- Stops the standing shaft of a conveyor's motor roller from rocking when the roller reverses.
- Datum: shaft axis, at the outer face of a 3 mm side plate.
- The shaft is 12 mm with two flats 10 mm apart, level above and below. It sticks out 12 mm. The plate's slot leaves the flats 0.2 mm of play.
- Fixing: two M5 nuts in the plate, 29 mm from the axis toward the deck's middle, 13 mm above and below it.
- Room: 11 mm from the axis outward to a sensor, 40 mm inward, 30 mm above and below, and 17 mm out from the plate, but only 14 mm out from 22 mm above the axis upward, where the cover has a lip.
- Torque: 5 N m at peak, both ways, at every parcel.
- Number needed: 1,500 a year.

With 0.2 mm of play in the slot, the shaft would knock at each reversal and wear the thin plate. The clamp has to take that play out, so a close fit alone won't do.

I use a steel block, 46 x 40 x 12 mm, sawn from flat bar. The shaft passes through a reamed 12 mm bore, and an M6 set screw from above presses on the upper flat. Tightened to about 6 N m it pushes with some 5 kN. At a friction of 0.15, on the flat at 5 mm and in the bore at 6 mm radius, that holds about 8 N m, against 5 needed. A lock nut keeps it tight.

The two M5 screws, 26 mm apart, take the torque as a pair of about 190 N each. The bore sits 13 mm off the block's middle, so the short end stops 10 mm past the axis, just clear of the sensor. The 12 mm thickness uses all of the shaft that sticks out.

CAD program (FreeCAD, mm):

```python
"""Shaft clamp. A locked set screw presses on the upper flat of the drum motor's shaft.

The origin is the block's middle: 13 mm from the shaft's axis toward the deck's middle, and 6 mm out from the plate.
x points away from the deck's middle, y up, and z lies along the shaft.
"""

import FreeCAD as App
import Part
from FreeCAD import Vector

BELT_Z = 1000
BELT_T = 2
ROLLER_D = 50
ROLLER_Y = 271
ROLLER_Z = BELT_Z - BELT_T - ROLLER_D / 2
JOURNAL_D = 12
CLAMP_Y, CLAMP_SIZE = 258, (46, 40, 12)  # holds the drum motor's shaft against turning
TENSIONER_Y = -242
TENSIONER_PITCH = 26


def around(at, points):
    return [(at[0] + x, at[1] + y) for x, y in points]


TENSIONER_SCREWS = [(TENSIONER_Y, ROLLER_Z + k * TENSIONER_PITCH / 2) for k in (-1, 1)]
CLAMP_SCREWS = [(-y, z) for y, z in TENSIONER_SCREWS]
CLAMP_BORE, CLAMP_HOLES = (ROLLER_Y - CLAMP_Y, 0), around((-CLAMP_Y, -ROLLER_Z), CLAMP_SCREWS)

length, width, height = CLAMP_SIZE
part = Part.makeBox(length, width, height, Vector(-length / 2, -width / 2, -height / 2))
for points, d in (([CLAMP_BORE], JOURNAL_D), (CLAMP_HOLES, 5.5)):
    for x, y in points:
        part = part.cut(Part.makeCylinder(d / 2, height, Vector(x, y, -height / 2)))
part = part.cut(Part.makeCylinder(3, width, Vector(*CLAMP_BORE, 0), Vector(0, 1, 0)))

result = part
Part.show(result)
```
